On top of a robotic mower stands a camera pod. It needs a silver cover that shades the camera and houses the satellite antenna. Datum: floor under the front axle's middle; y rearward, z up, in mm.

- The pod's flat roof is at z 246, 140 wide, with its front at y −115. Screws of 2.9 mm come up through it at (±34,−92) and (±44,−6).
- The pod's roof ends at y 12. Behind it the mower's top panel rises from z 245 at y 25 to about 251 at y 58, and the hood must clear it.
- The camera's window in the pod's front ends at z 241 and must stay free.
- Antenna: 42 × 42 × 7, centred at (0,−6), glued in. Its lead goes down through a 6 mm hole at (0,−34).
- The antenna must see the sky, with no metallic paint above it. A separate unpainted cap covers it: 88 wide, from y −41 to 43, corners of 17 mm radius, 2.2 thick.
- Sun, rain and low branches.
- 30,000 a year.

The antenna decides the shape. Silver paint may hold metal flakes, so the hood stays open above the antenna and the plain cap closes the gap. The antenna lies in a pocket 8 mm deep with its floor at z 250, so its top stays 1 mm below the cap. The pocket is longer than the antenna toward the front, where a 6 mm hole lets the lead down.

The cap drops into a recess with 0.2 mm round it. The recess's rim rises 1.4 mm above the hood's top at z 258, so the cap stands only 0.8 mm proud of it and gives a branch little to catch on.

In front the hood overhangs the pod by about 13 mm as a visor. Its lower edge there stays above z 245, clear of the window, while the cheeks reach lower at the sides.

It is injection moulded in ASA for the weather, then painted. Four bosses stand on the pod's roof and take the screws from below, so none shows.

The model, in build123d:

```python
"""Hood."""

import math
from build123d import *

def both(half):
    """Places or corners on the left, then their mirror images on the right."""
    return [*half, *((-p[0], *p[1:]) for p in reversed(half) if p[0])]


WALL = 2.5
PILOT = 3.1
SMALL_PILOT = 2.3
SMALL_BOSS = 6.0
LEAST_DRAFT = 0.6
POD_TOP = 246.0
HOOD_SCREWS = both([(34, -92), (44, -6)])
HOOD_TOP, CAP_Z, ANTENNA_Y, ANTENNA_Z = 258.0, 258.0, -8.0, 250.0
CAP = both([(44, -41, 17), (44, 43, 17)])
CUT = Mode.SUBTRACT
SIDE = Plane.YZ  # sketch in y and z, extruded along x


def slope(degrees):
    return math.tan(math.radians(degrees))


def pairs(rows):
    return list(zip(rows, rows[1:]))


def oblong(x0, y0, x1, y1, r=0):
    return [(x0, y0, r), (x1, y0, r), (x1, y1, r), (x0, y1, r)]


def outline(corners, by=0.0, z=0.0):
    """A closed outline through corners (x, y, radius), anticlockwise, drawn inward by a distance."""
    spots, arcs = [Vector(c[0], c[1], z) for c in corners], []
    for k, corner in enumerate(corners):
        come, go = (spots[k] - spots[k - 1]).normalized(), (spots[(k + 1) % len(spots)] - spots[k]).normalized()
        turn = math.atan2(come.cross(go).Z, come.dot(go))
        left = Vector(0, 0, 1).cross(come + go).normalized()
        tip = spots[k] + left * (by / math.cos(turn / 2))
        r = max(corner[2] - by * math.copysign(1, turn), 0.3) if len(corner) > 2 and corner[2] else 0
        leg, rise = r * abs(math.tan(turn / 2)), math.copysign(r / math.cos(turn / 2) - r, turn)
        arcs.append((tip - come * leg, tip + left * rise, tip + go * leg) if r else (tip,))
    edges = []
    for arc, following in pairs([*arcs, arcs[0]]):
        edges += [Edge.make_three_point_arc(*arc)] if len(arc) > 1 else []
        edges.append(Edge.make_line(arc[-1], following[0]))
    return Wire(edges)


def flank(foot, head):
    """The drafted face between an outline's edge and the same edge further up: a plane, or a cone at a round corner."""
    if foot.geom_type == GeomType.LINE:
        return Face(Wire.make_polygon([foot @ 0, foot @ 1, head @ 1, head @ 0]))
    if math.dist(*((e.arc_center.X, e.arc_center.Y) for e in (foot, head))) > 1e-6:
        return Face.make_surface_from_curves(foot, head)
    way = (foot @ 0 - foot.arc_center).cross(foot % 0)
    return Face.revolve(Edge.make_line(foot @ 0, head @ 0), math.degrees(foot.length / foot.radius), Axis(foot.arc_center, way))


class Pad(BasePartObject):
    """An outline extruded from base to top; it narrows toward top by its draft."""

    def __init__(self, corners, base, top, draft=1.0, by=0.0, on=Plane.XY, mode=Mode.ADD):
        foot = outline(corners, by, base)
        if draft:
            head = outline(corners, by + abs(top - base) * slope(draft), top)
            solid = Solid(Shell([Face(foot), Face(head), *map(flank, foot.edges(), head.edges())]))
        else:
            solid = Solid.extrude(Face(foot), (0, 0, top - base))
        super().__init__(on.from_local_coords(solid), mode=mode)


class Turned(BasePartObject):
    """A profile of (radius, z, corner radius) revolved about the plane's normal."""

    def __init__(self, profile, on=Plane.XY, mode=Mode.ADD):
        solid = Solid.revolve(Plane.XZ.from_local_coords(Face(outline(profile))), 360, Axis.Z)
        super().__init__(on.from_local_coords(solid), mode=mode)


class Boss(Turned):
    """A round boss, d across at its tip, that widens toward its root by its draft."""

    def __init__(self, d, root, tip, draft=1.0, on=Plane.XY, mode=Mode.ADD):
        super().__init__([(0, root), (d / 2 + abs(tip - root) * slope(draft), root), (d / 2, tip), (0, tip)], on, mode)


class Bore(Turned):
    """A hole from its mouth to its end, d across there, with a lead-in chamfer and draft if given."""

    def __init__(self, d, mouth, end, lead=0.0, draft=0.0, on=Plane.XY):
        way, r = math.copysign(1, end - mouth), d / 2 + abs(end - mouth) * slope(draft)
        lip = [(r + lead, mouth), (r, mouth + way * lead)] if lead else [(r, mouth)]
        super().__init__([(0, mouth), *lip, (d / 2, end), (0, end)], on, CUT)


class Pilot(Bore):
    """The drafted hole for a thread-forming screw."""

    def __init__(self, mouth, end, small=False):
        d = (SMALL_PILOT if small else PILOT) + 0.1 - 2 * abs(end - mouth) * slope(LEAST_DRAFT)
        super().__init__(d, mouth, end, 0.3 if small else 0.4, LEAST_DRAFT)


def hood_body(depth=0.0):
    """Three outlines, from the cheeks up to the flat top."""
    low = both([(76, -129, 7), (78.5, -92, 60), (73, -2, 4), (59, 11, 5), (59, 58, 25)])
    mid = both([(73, -128, 7), (76, -92, 60), (71, -3, 4), (57.5, 10, 5), (57.5, 57, 25)])
    top = both([(64, -117, 8), (66, -88, 60), (65, -15, 4), (55, -4, 5), (55, 54, 23)])
    sections = [outline(low, depth, 226 - depth), outline(mid, depth, 248 - depth * 0.3), outline(top, depth * 0.5, HOOD_TOP - depth)]
    return Solid.make_loft(sections, True)


def under_hood(grow=0.0):
    """The hood's lower edge, seen from the side."""
    return Pad([(-160, 200), (90, 200), (90, 255), (10, 248.5), (-3, 245), (-93, 233, 6), (-121, 245.5), (-160, 248)], -110, 110, 0, -grow,
               on=SIDE, mode=Mode.PRIVATE)


with BuildPart() as hood:
    add(hood_body())
    add([hood_body(WALL), under_hood()], mode=CUT)
    Pad(CAP, HOOD_TOP - 1, HOOD_TOP + 1.4, 25, -9.5)
    Pad(CAP, HOOD_TOP + 2, CAP_Z, 0, -0.2, mode=CUT)
    with Locations((0, ANTENNA_Y)):  # pocket for the antenna
        Pad(oblong(-27, -32, 27, 27, 4), HOOD_TOP - 1, ANTENNA_Z - 2)
        Pad(oblong(-25, -30, 25, 25, 2), CAP_Z, ANTENNA_Z, mode=CUT)
        with Locations((0, -26)):
            Bore(6, ANTENNA_Z, ANTENNA_Z - 2)
    with Locations(HOOD_SCREWS):
        Boss(SMALL_BOSS, HOOD_TOP - 1, POD_TOP)
        Pilot(POD_TOP, HOOD_TOP - 2, small=True)

result = hood.part
```
